We need the piece that carries the locking balls on the robot half of a tool changer. Twelve Ø16 balls sit at z = 14, every 30° from 15°. A cam inside, up to Ø84.7, pushes them out to a centre radius of 49.85 as the plates close, and 50.3 at most. They must be able to sink back to 44.3, and must not fall out when no tool is there.

All z from the coupling face, outward positive:
- Seat: recess Ø146, floor at z −15. The piece must finish flush at z 0 outside the ball carrier.
- Ten M10 cap screws to the robot at R62.5, every 30° except 0 and 180°; heads below the face.
- Four M5 cap screws at R62.5, 15/105/195/285°.
- The tool's ring, bore Ø105.4 with a 2.8 mm × 45° lead at the coupling face, passes over it; the tool's floor is at z 28.

The balls press it outward with 36 kN: 31 from the tool and 5 from the cam. It must come out from the front for service. It runs greased, 5 to 60 °C; 1,000 a year.

Balls pressing on hole walls call for hard steel, so this is 440C: turned from tube, drilled, hardened to 58 HRC, then ground on its register, faces and ball holes.

A collar Ø105 outside and Ø87.5 inside clears the tool's ring by 0.2 mm a side and the cam by 1.4. It ends at z 26.5, 1.5 short of the tool's floor, with a tapered nose to lead it in. The holes are 16.1 mm and leave webs about 6.7 mm wide at the bore. The pull runs through some 945 mm² of web: 36,000 / 945 = 38 MPa on average.

Each hole narrows in a 14° cone to 15.55 mm at the mouth, which keeps the ball in yet lets it stand out far enough to lock.

The flange is 15 mm thick. Counterbores 10.5 deep hide the M10 heads and leave 4.5 mm beneath. Their corners are rounded against quench cracks. Four M6 holes take jacking screws for removal.

The part in FreeCAD (millimetres):

```python
"""Coupling."""

import FreeCAD as App
import Part
from FreeCAD import Vector
from math import cos, radians, sin, tan

EDGE = 0.5
RING_R = 73  # recesses for the coupling and the tool's ring
BOLT_R, BOLT_ANGLES = 62.5, [a for a in range(0, 360, 30) if a % 180]
BOLT_HOLE, BOLT_CBORE, BOLT_CBORE_DEPTH = 11, 17.5, 10.5
FLANGE_T = 15  # flange and tool's ring are ground flush with their plates, so that the lock clamps steel on steel
REGISTER_PLAY = 0.03  # a side
COLLAR_R, COLLAR_BORE_R, COLLAR_H = 52.5, 43.75, 26.5
COLLAR_NOSE_R, COLLAR_NOSE_H, COLLAR_ROOT = 50, 3, 1
FLANGE_SCREW_ANGLES, FLANGE_CBORE, FLANGE_CBORE_DEPTH = (15, 105, 195, 285), 10, 5.5
FLANGE_HOLE = 5.5
CBORE_ROOT = 0.75
JACK_R, JACK_ANGLES = 68.2, (75, 165, 255, 345)
BALL_D, BALL_Z, BALL_ANGLES = 16, 14, range(15, 360, 30)
BALL_HOLE, LIP_R, LIP_ANGLE = 16.1, 51.4, 14  # the mouth narrows in a cone that keeps the ball in
BALL_HOLE_Z = BALL_Z - (BALL_HOLE - BALL_D) / 2  # a loaded ball rides on the front wall of its hole
BALL_MOUTH = BALL_HOLE - 2 * (COLLAR_R - LIP_R) * tan(radians(LIP_ANGLE))


def polar(r, angle):
    return r * cos(radians(angle)), r * sin(radians(angle))


def front(r, angles, z=0):
    return [Vector(*polar(r, a), z) for a in angles]


def bored(shape, places, d, depth):
    return shape.cut([Part.makeCylinder(d / 2, depth, p - Vector(0, 0, depth)) for p in places])


def counterbored(shape, places, d, depth):
    """With a round corner, for a piece that is hardened."""
    room = Part.makeCylinder(d / 2, depth, Vector(0, 0, -depth))
    room = room.makeFillet(CBORE_ROOT, [e for e in room.Edges if e.BoundBox.ZMax < -depth / 2])
    return shape.cut([room.translated(p) for p in places])


REGISTER_R = RING_R - REGISTER_PLAY

# (r, z) corners, from the foot of the collar round to its root
corners = [Vector(r, 0, z) for r, z in [
    (COLLAR_R + COLLAR_ROOT, 0), (REGISTER_R - EDGE, 0), (REGISTER_R, -EDGE), (REGISTER_R, 1 - FLANGE_T), (REGISTER_R - 1, -FLANGE_T),
    (COLLAR_BORE_R + EDGE, -FLANGE_T), (COLLAR_BORE_R, EDGE - FLANGE_T),
    (COLLAR_BORE_R, COLLAR_H - EDGE), (COLLAR_BORE_R + EDGE, COLLAR_H), (COLLAR_NOSE_R, COLLAR_H), (COLLAR_R, COLLAR_H - COLLAR_NOSE_H),
    (COLLAR_R, COLLAR_ROOT)]]
root_mid = Vector(COLLAR_R + COLLAR_ROOT * (1 - cos(radians(45))), 0, COLLAR_ROOT * (1 - sin(radians(45))))
root = Part.Arc(corners[-1], root_mid, corners[0]).toShape()
section = Part.Face(Part.Wire(Part.makePolygon(corners).Edges + [root]))
coupling = section.revolve(Vector(0, 0, 0), Vector(0, 0, 1), 360)

coupling = bored(coupling, front(BOLT_R, BOLT_ANGLES), BOLT_HOLE, FLANGE_T)
coupling = counterbored(coupling, front(BOLT_R, BOLT_ANGLES), BOLT_CBORE, BOLT_CBORE_DEPTH)
coupling = bored(coupling, front(BOLT_R, FLANGE_SCREW_ANGLES), FLANGE_HOLE, FLANGE_T)
coupling = counterbored(coupling, front(BOLT_R, FLANGE_SCREW_ANGLES), FLANGE_CBORE, FLANGE_CBORE_DEPTH)
coupling = bored(coupling, front(JACK_R, JACK_ANGLES), 6, FLANGE_T)

ball_hole = Part.makeCylinder(BALL_HOLE / 2, BALL_D, Vector(LIP_R - BALL_D, 0, BALL_HOLE_Z), Vector(1, 0, 0))
# the cone runs on to twice its height, clear of the collar
lip = Part.makeCone(BALL_HOLE / 2, BALL_MOUTH - BALL_HOLE / 2, 2 * (COLLAR_R - LIP_R), Vector(LIP_R, 0, BALL_HOLE_Z), Vector(1, 0, 0))
pocket = ball_hole.fuse(lip)
coupling = coupling.cut([pocket.rotated(Vector(0, 0, 0), Vector(0, 0, 1), a) for a in BALL_ANGLES])

result = coupling
Part.show(result)
```
